The cap closes the spinning bell of a flooded thruster motor and carries its propeller. Heights in mm from the seam where it meets the steel magnet ring, which hangs below (bore 46.7 with a groove 1 to 2 down, outside 50).

- Propeller: face at 10, four M3 screws on a 27 circle entering up to 7, centred on an 11 boss that ends at 15. It gives 88 N either way and takes 1.4 N m.
- Shaft: seat 8.025 across, running through the boss; its collar's upper face is at 3.
- Magnets: fourteen, 8 wide, 2.1 thick, on a 42.4 inside diameter, tops at −3. The cap keeps their spacing.
- The fixed stator below ends at 1.6, and at 2 within 18 across.

Cooling water, about 3.5 g/s, rises inside the bell and must get out. Salt water, up to 7,560 rpm, 3,000 a year.

6061 keeps the bell light and holds threads; the cap is turned, with spigot and shaft bore in one set-up so that ring and shaft run true together, then milled, drilled and anodised.

The wall under the propeller is 5 mm, which gives the M3 threads good length and leaves room above the stator for screw ends. A 14 mm hub reaches down to the collar, so thrust toward the motor passes metal to metal, and the shaft bore is 12 mm long. The bore is 8 mm. At most 0.025 mm of interference strains the thin boss to about 0.025 / 8 × 70,000 = 219 MPa, close enough to yield that I go no tighter.

The spigot is 46.76 mm, a press fit in the ring, with a groove where epoxy locks the two. Fourteen notches, 8.2 mm wide, in its end take the magnets' tops, and the fingers between space them. Four 2 mm radial vents pass the water at about 0.28 m/s.

The part in FreeCAD (millimetres):

```python
"""Rotor cap."""

import FreeCAD as App
import Part
from FreeCAD import Vector

CAN_D = 50
BASE_H = 13
RUNNING_GAP = 0.5
RING_H = 31.5
CAP_H = 10
CAP_CHAMFER = 1
SEAM_CHAMFER = 0.15
BOSS_D, BOSS_H = 11, 5
BOSS_CHAMFER = 0.4
BOSS_ROOT = 0.4
PROP_THREAD, PROP_CIRCLE, PROP_HOLES, PROP_ANGLE = 3, 27, 4, 13  # M3, for the propeller's hub; its screws enter 4.5 to 7, with thread lock
PROP_SINK = 3.6
VENT_D, VENT_Z, VENTS, VENT_ANGLE = 2, 3.2, 4, 4  # air and water leave here
VENT_SINK = 2.3
LEAD_IN = 0.3
RING_Z = BASE_H + RUNNING_GAP
CAP_Z = RING_Z + RING_H
SHAFT_D = 8
TUBE_TOP = 47
CORE_Z = 17
RING_BORE = 46.7
POLES, MAGNET_W, MAGNET_T, MAGNET_L = 14, 8, 2.1, 25
MAGNET_GLUE = 0.05
MAGNET_PLAY = 0.2
MAGNET_D = RING_BORE - 2 * MAGNET_GLUE
MAGNET_BORE = MAGNET_D - 2 * MAGNET_T
SPIGOT_D, SPIGOT_H = RING_BORE + 0.06, 4.5  # pressed into the ring: 0.02 to 0.07 tight on the steel, and 0.04 more over its coat
LOCK_Z, LOCK_W, LOCK_DEPTH = 1, 1, 0.3  # below the seam: facing grooves in spigot and ring, where the epoxy sets as a locking ring
NOTCH_W = MAGNET_W + MAGNET_PLAY  # the fingers between the notches space and drive the magnets
NOTCH_H = CORE_Z + MAGNET_L + MAGNET_PLAY - (CAP_Z - SPIGOT_H)
CAP_WALL, CAP_HUB_D = 5, 14
COLLAR_H = 1
COLLAR_TOP = TUBE_TOP + COLLAR_H
CAP_HUB_Z = COLLAR_TOP - CAP_Z

AXIS_Z = Vector(0, 0, 1)


def rims(shape, *circles):
    """The round edges about the z axis, each given as (diameter, height)."""
    return [e for e in shape.Edges if isinstance(e.Curve, Part.Circle) for d, z in circles
            if abs(2 * e.Curve.Radius - d) < 1e-4 and (e.Curve.Center - Vector(0, 0, z)).Length < 1e-4]


def half_section(*corners):
    """A section to revolve about z, from corners (diameter, height)."""
    points = [Vector(d / 2, 0, z) for d, z in corners]
    return Part.Face(Part.makePolygon(points + points[:1]))


def groove(d0, d1, z, width):
    """The section of a groove between two diameters, from z upward."""
    return half_section((d0, z), (d1, z), (d1, z + width), (d0, z + width))


def revolve(section):
    """A full turn of a section about z."""
    return section.revolve(Vector(0, 0, 0), AXIS_Z, 360)


def countersunk_hole(d, sink_d, depth):
    """A cutter down from the origin, its 90 degree countersink carried on 1 mm above the surface."""
    return revolve(half_section((0, -depth), (d, -depth), (d, (d - sink_d) / 2), (sink_d + 2, 1), (0, 1)))


def polar(shape, count, start=0):
    """Copies of a shape, evenly spaced about z."""
    return [shape.rotated(Vector(0, 0, 0), AXIS_Z, start + i * 360 / count) for i in range(count)]


def make_rotor_cap():
    ceiling, top = CAP_H - CAP_WALL, CAP_H + BOSS_H
    cap = revolve(half_section(
        (SHAFT_D, CAP_HUB_Z), (CAP_HUB_D, CAP_HUB_Z), (CAP_HUB_D, ceiling), (MAGNET_BORE, ceiling), (MAGNET_BORE, -SPIGOT_H),
        (SPIGOT_D, -SPIGOT_H), (SPIGOT_D, 0), (CAN_D, 0), (CAN_D, CAP_H), (BOSS_D, CAP_H), (BOSS_D, top), (SHAFT_D, top)))
    cap = cap.makeChamfer(CAP_CHAMFER, rims(cap, (CAN_D, CAP_H)))
    cap = cap.makeChamfer(SEAM_CHAMFER, rims(cap, (CAN_D, 0)))
    cap = cap.makeChamfer(BOSS_CHAMFER, rims(cap, (BOSS_D, top)))
    cap = cap.makeChamfer(LEAD_IN, rims(cap, (SPIGOT_D, -SPIGOT_H), (SHAFT_D, CAP_HUB_Z)))
    cap = cap.makeFillet(BOSS_ROOT, rims(cap, (BOSS_D, CAP_H)))
    cap = cap.cut(revolve(groove(SPIGOT_D - 2 * LOCK_DEPTH, CAN_D, -LOCK_Z - LOCK_W, LOCK_W)))
    # a notch for each magnet
    notch = Part.makeBox(2 * MAGNET_T, NOTCH_W, NOTCH_H, Vector((MAGNET_BORE - MAGNET_T) / 2, -NOTCH_W / 2, -SPIGOT_H))
    cap = cap.cut(polar(notch, POLES))
    prop_hole = countersunk_hole(PROP_THREAD, PROP_SINK, CAP_H).translated(Vector(PROP_CIRCLE / 2, 0, CAP_H))
    cap = cap.cut(polar(prop_hole, PROP_HOLES, PROP_ANGLE))
    vent = countersunk_hole(VENT_D, VENT_SINK, CAN_D - MAGNET_BORE)
    vent = vent.rotated(Vector(0, 0, 0), Vector(0, 1, 0), 90).translated(Vector(CAN_D / 2, 0, VENT_Z))
    return cap.cut(polar(vent, VENTS, VENT_ANGLE))


result = make_rotor_cap()
Part.show(result)
```
